- The small half of a compound gear in a servo. It turns freely on a fixed, hardened 2 mm pin at about 3,300 rpm, in grease.
- Datum: the thrust face under it.
- An aluminium wheel, 1.2 mm thick, is to be fixed at its lower end, from 0.1 to 1.3 mm above the datum, and drives it with 50 mN·m at stall in both directions. The joint may take no extra height.
- It drives a wheel with 48 teeth, module 0.3, 20°, profile shift −0.4, axis 9.0 mm away, teeth from 1.6 to 3.1 mm.
- The next gear on the pin begins at 3.5 mm.
- Yearly need: 30,000.

The pitch radius is 9.0 − 7.2 = 1.8 mm, so there are 12 teeth, shifted by +0.4 to suit the wheel and to strengthen their roots. They carry 50 / 1.8 = 28 N, and each meets four times as often as a tooth of the wheel. Case-hardened 16MnCr5 resists that wear and runs well on the pin.

The teeth themselves make the joint. Over the lowest 1.2 mm they are cut down from 4.44 to 3.9 mm across and pressed into a toothed hole in the wheel. The flanks carry the torque, and the step above is the wheel's stop. A lead-in of 0.3 mm starts the press fit.

The pinion is 3.3 mm long, which leaves 0.1 mm of play at either end. Its 2.02 mm bore runs with 0.02 mm of clearance and leaves 0.5 mm of steel under the tooth roots.

CAD program (CadQuery, mm):

```python
"""First pinion; z = 0 is its lower end, 0.1 mm above the thrust face."""

import math
import cadquery as cq

SIDES = (-1, 1)
LEAD_IN = 0.3


class Gear:
    def __init__(self, module, teeth, shift, backlash=0.02):
        self.module = module
        self.teeth = teeth
        self.shift = shift
        self.backlash = backlash

    @property
    def pitch_r(self):
        return self.module * self.teeth / 2

    @property
    def tip_r(self):
        return self.pitch_r + self.module * (1 + self.shift)

    @property
    def root_r(self):
        return self.pitch_r - self.module * (1.25 - self.shift)


PINION_1 = Gear(0.3, 12, 0.4)
PRESSURE_ANGLE = 20
EDGE_BREAK = 0.2
WHEEL_1_T = 1.2
PINION_1_L = 3.3
STUB_1_D = 3.9
PIN_D = 2
GEAR_BORE = PIN_D + 0.02


def polar(radius, degrees):
    return radius * math.cos(math.radians(degrees)), radius * math.sin(math.radians(degrees))


def flank_angle(gear, r):
    """Half the angle, in degrees, that an involute tooth takes up at radius r."""
    alpha = math.radians(PRESSURE_ANGLE)
    at_r = math.acos(min(1, gear.pitch_r * math.cos(alpha) / r))
    thickness = gear.module * (math.pi / 2 + 2 * gear.shift * math.tan(alpha)) - gear.backlash
    return math.degrees(thickness / 2 / gear.pitch_r + math.tan(alpha) - alpha - math.tan(at_r) + at_r)


def teeth(gear):
    """The outline of a spur gear, with a tooth on +x."""
    tip_r, root_r = gear.tip_r, gear.root_r
    start_r = gear.pitch_r * math.cos(math.radians(PRESSURE_ANGLE))
    radii = [start_r + (tip_r - start_r) * share for share in (0, 0.15, 0.4, 0.7, 1)]
    pitch, foot = 360 / gear.teeth, flank_angle(gear, root_r)
    outline = cq.Workplane("XY").moveTo(*polar(root_r, -foot))
    for middle in (k * pitch for k in range(gear.teeth)):
        rising, falling = [[polar(r, middle + i * flank_angle(gear, r)) for r in radii] for i in SIDES]
        outline = (
            outline.lineTo(*rising[0])
            .spline(rising[1:], includeCurrent=True)
            .threePointArc(polar(tip_r, middle), falling[-1])
            .spline(falling[-2::-1], includeCurrent=True)
            .lineTo(*polar(root_r, middle + foot))
            .threePointArc(polar(root_r, middle + pitch / 2), polar(root_r, middle + pitch - foot))
        )
    return outline.close()


def tooth_ends(radius, z, way):
    """What a lead-in takes off the teeth that end at z and face that way along the axis."""
    return (
        cq.Workplane("XZ")
        .polyline([(radius + LEAD_IN, z - way * 2 * LEAD_IN), (radius + LEAD_IN, z), (radius - LEAD_IN, z)])
        .close()
        .revolve(360, (0, 0, 0), (0, 1, 0))
    )


gear = PINION_1
length = PINION_1_L
stub_d = STUB_1_D
stub_l = WHEEL_1_T

around_stub = cq.Workplane("XY").circle(gear.tip_r + 1).circle(stub_d / 2).extrude(stub_l)
pinion = (
    teeth(gear)
    .extrude(length)
    .cut(around_stub)
    .cut(tooth_ends(stub_d / 2, 0, -1))
    .cut(tooth_ends(gear.tip_r, length, 1))
)
for end in (">Z", "<Z"):
    pinion = (
        pinion.faces(end)
        .workplane(origin=(0, 0, 0))
        .pushPoints([(0, 0)])
        .cskHole(GEAR_BORE, GEAR_BORE + 2 * EDGE_BREAK, 90)
    )

result = pinion
```
